Six cartridge valves in a slide stainer need one block to sit in. Four switch liquids (water, buffer, ethanol mixture, dewaxing oil) at up to 0.5 bar; two switch air, at 0.3 and 2 bar. The six lines must never mix.

Each valve has an M10 x 1 thread 8 mm long and reaches 16 mm into the block. Its 6.5 mm nose seals on a flat floor around the inlet, and the flow leaves through a side port 3.5 mm above the nose's end. The body outside is 16 mm across and 34 mm high.

Tubes connect by M5 barbs with 5 mm of thread, one inlet and one outlet for each valve. Outlets must be reachable from the rear.

The block goes against a vertical steel wall with two M4 threads, 126 mm apart at one height. Around them, 150 mm of width, 110 mm of height and 45 mm of depth are free for block, valves and barbs. Quantity: 250 yearly.

Six lines that must not mix get six separate passages, with no common gallery. The block is PEI, which stands up to water, ethanol and oil and holds a cut thread. At 250 a year it is milled and drilled from a sawn block, as a mould would not pay.

It measures 140 x 24 x 32 mm. A valve pitch of 20 mm leaves 4 mm between the bodies.

Each inlet comes straight up from below as a 4.2 mm hole into the cavity's floor, which leaves a 1.15 mm wide ring for the nose to seal on. The cavity is 9 mm wide around the 6.5 mm nose, and the outlet meets it level with the valve's side port.

The valves stand 3 mm off the middle, towards the wall. That gives 10.5 mm from the rear face to the cavity, enough for 7 mm of outlet thread and the tap's run-out; centred, it would be 7.5.

At 2 bar the air pushes on a valve with 64 mm² x 0.2 MPa = 13 N.

The model, in CadQuery:

```python
"""Manifold."""

import cadquery as cq

MANIFOLD_SIZE = (140, 24, 32)
VALVE_X, VALVE_Y, CAVITY, PORT_DEPTH = [20 * k - 50 for k in range(6)], 3, 16, 7
M5_CORE = 4.2

piece = cq.Workplane("XY").box(*MANIFOLD_SIZE, centered=(True, True, False))

# Valve cavities
piece = (
    piece.faces(">Z")
    .workplane(origin=(0, 0, 0))
    .pushPoints([(x, VALVE_Y) for x in VALVE_X])
    .cboreHole(9, 10, 9, depth=CAVITY)  # M10 x 1
)

# Inlets, M5, drilled into the cavities from below (local y points to -y)
piece = (
    piece.faces("<Z")
    .workplane(origin=(0, 0, 0))
    .pushPoints([(x, -VALVE_Y) for x in VALVE_X])
    .cboreHole(M5_CORE, 5, PORT_DEPTH, depth=17)
)

# Outlets, M5, drilled into the cavities from the side
piece = (
    piece.faces("<Y")
    .workplane(origin=(0, 0, 0))
    .pushPoints([(x, 19.5) for x in VALVE_X])
    .cboreHole(M5_CORE, 5, PORT_DEPTH, depth=13)
)

# Manifold screws
piece = (
    piece.faces("<Y")
    .workplane(origin=(0, 0, 0))
    .pushPoints([(-63, 12), (63, 12)])
    .hole(5)
)

result = piece
```
